On the track round a vibrating feeder bowl, plugs lie crosswise with one end against an outer fence. At one place wrongly turned plugs must fall off, and this short piece of track decides which. Angles and radii are about the bowl's axis.

- The fence's inner face is at radius 165.
- The piece fills the gap between two tracks, from 190 to 202 degrees. The track before it is 2 thick, falls 8 a turn and is canted 5 degrees down toward the fence; the run must continue.
- Plugs are 26 long and 12 wide: a shell of 19 x 4.5 and a tongue of 7 x 2.5.
- Right plugs have their tongue low and at the fence, and stay there. A wiper above pushes all others 7 inward.
- Fallen plugs drop freely on the inner side.
- It is welded in; 200 a year.

Width is the whole job: the rail must carry a right plug's centre of gravity and miss a wrong one's. Taking the plug as evenly dense, a right one balances 14.3 from the fence. The nearest wrong one has its shell at the fence and balances at 11.7, or 18.7 once it is pushed in by 7. A rail 16 wide lies between the two, with 1.8 and 2.6 to spare. Real plugs are not evenly dense, so this needs a trial.

I wind it from 16 x 2 flat bar in 304, edgewise, at a middle radius of 156.9. The outer edge stretches by 8 / 157 = 5 %, which 304 takes cold. It follows the track's fall and its 5 degree cant, so plugs meet no step and keep to the fence. Its outer edge stops 0.1 short of the fence. The length is about 33, or nearly three plugs.

The model, in CadQuery:

```python
"""Selector rail. z is the bowl's axis; the rail's start, at 190 degrees on the bowl, lies on the x axis here, with the middle of its section at z = 0."""

import cadquery as cq

RIGHT = (1, 0, 0)
BOWL_T = 2
FENCE_R = 165
OUTER_ANGLES = (55, 202)
OUTER_CANT = 5
OUTER_PITCH = -8
SELECTOR_ANGLE, SELECTOR_W = 190, 16


def wound_bar(width, height, radius, pitch, turn, cant=0):
    """Flat bar wound anticlockwise about z from the x axis; it falls if the pitch is negative, and its outer edge is canted down."""
    path = cq.Wire.makeHelix(abs(pitch), abs(pitch) * turn / 360, radius, lefthand=pitch < 0)
    if pitch < 0:
        path = path.rotate(cq.Vector(0, 0, 0), cq.Vector(*RIGHT), 180)
    return (
        cq.Workplane(cq.Plane(path.startPoint(), RIGHT, path.tangentAt(0)))
        .transformed(rotate=(0, 0, cant))
        .rect(width, height)
        .sweep(cq.Workplane(obj=path), isFrenet=True)
    )


BUTT_ANGLE, FENCE_GAP = 0.04, 0.1
SELECTOR_RAIL = (SELECTOR_W, BOWL_T, FENCE_R - FENCE_GAP - SELECTOR_W / 2, OUTER_PITCH, OUTER_ANGLES[1] - SELECTOR_ANGLE - BUTT_ANGLE, OUTER_CANT)

result = wound_bar(*SELECTOR_RAIL)
```
